The drone's power board sits in an insulating tray, and its leads leave through a round spout in the tray's floor. Close that spout against dust and hold the leads, so that vibration and tugging don't reach the solder.

Datum: the spout's axis, with z = 0 at its lower end and z up. The bore is 34.6 mm across at z = 0 and 34.8 mm at z = 6.6, where it opens onto the tray's floor. The spout is 37.8 mm outside at its lower end. The board lies 2.4 mm above the floor. Leads pass straight down: two of 6 mm at (±9, 0), two of 2.6 mm at (±3.6, -11), and three of 1.2 mm at (0, 12) and (±2.54, 12). The part goes in from below with the board already in place, and must stay in without tools or glue. The thick leads get warm, with 180 A for seconds. 4,000 a year.

It has to seal, grip and snap in from one side, next to warm copper. Silicone does all three, and pressing it in a mould with two side jaws forms the neck between flange and lip.

The neck is 35.4 mm across, 0.6 to 0.8 mm over the bore, so it seals by its own squeeze. A 38 mm flange, 1.5 mm thick, stops against the spout's lower end. At the top a lip of 36.4 mm springs out over the tray's floor and keeps the plug from dropping. It tapers to 34.2 mm, which leads it into the bore, and rises 1.2 mm, half of the room under the board.

The lip must bend inward on its way up, so the top is hollow inside a wall of about 2 mm. Below that a solid web 6 mm thick holds the leads. Its seven holes have the leads' own diameters and positions, so each lead runs straight from its pad.

The model, in build123d:

```python
"""Outlet grommet. Closes the spout from below, and grips the leads that leave the hub; its lip springs out over the hub's floor."""

from build123d import *

HUB_WALL = 1.6
HUB_SPOUT_D, HUB_SPOUT_L = 38, 5
OUTLET_NECK_L = HUB_SPOUT_L + HUB_WALL
HUB_MAIN_PADS, MAIN_LEAD_D, ACCESSORY_LEAD_D, CORE_D = [(9, 0), (-9, 0)], 6, 2.6, 1.2
HUB_ACCESSORY_PADS = [(3.6, -11), (-3.6, -11)]
PIN_STEP = 2.54
HUB_GEAR_PADS = [(k * PIN_STEP, 12) for k in (-1, 0, 1)]


def outline(corners, plane=Plane.XY):
    """A polygon of (x, y) or (x, y, corner radius)."""
    with BuildSketch(plane) as sketch:
        Polygon(*[c[:2] for c in corners], align=None)
        for c in corners:
            if len(c) > 2:
                fillet(sketch.vertices().sort_by_distance((c[0], c[1], 0))[0], c[2])
    return sketch.sketch


def section(corners):
    """Half a turned section, as (radius, height)."""
    return outline(corners, Plane.XZ)


plug, floor = HUB_SPOUT_D / 2 - HUB_WALL + 0.3, OUTLET_NECK_L
with BuildPart() as grommet:
    revolve(section([(0, -1.5), (HUB_SPOUT_D / 2, -1.5, 1), (HUB_SPOUT_D / 2, 0), (plug, 0), (plug, floor), (plug + 0.5, floor), (plug - 0.6, floor + 1.2), (plug - 2, floor + 1.2), (plug - 2.2, 4.5), (0, 4.5)]))
    with Locations(*HUB_MAIN_PADS):
        Hole(MAIN_LEAD_D / 2)
    with Locations(*HUB_ACCESSORY_PADS):
        Hole(ACCESSORY_LEAD_D / 2)
    with Locations(*HUB_GEAR_PADS):
        Hole(CORE_D / 2)

result = grommet.part
```
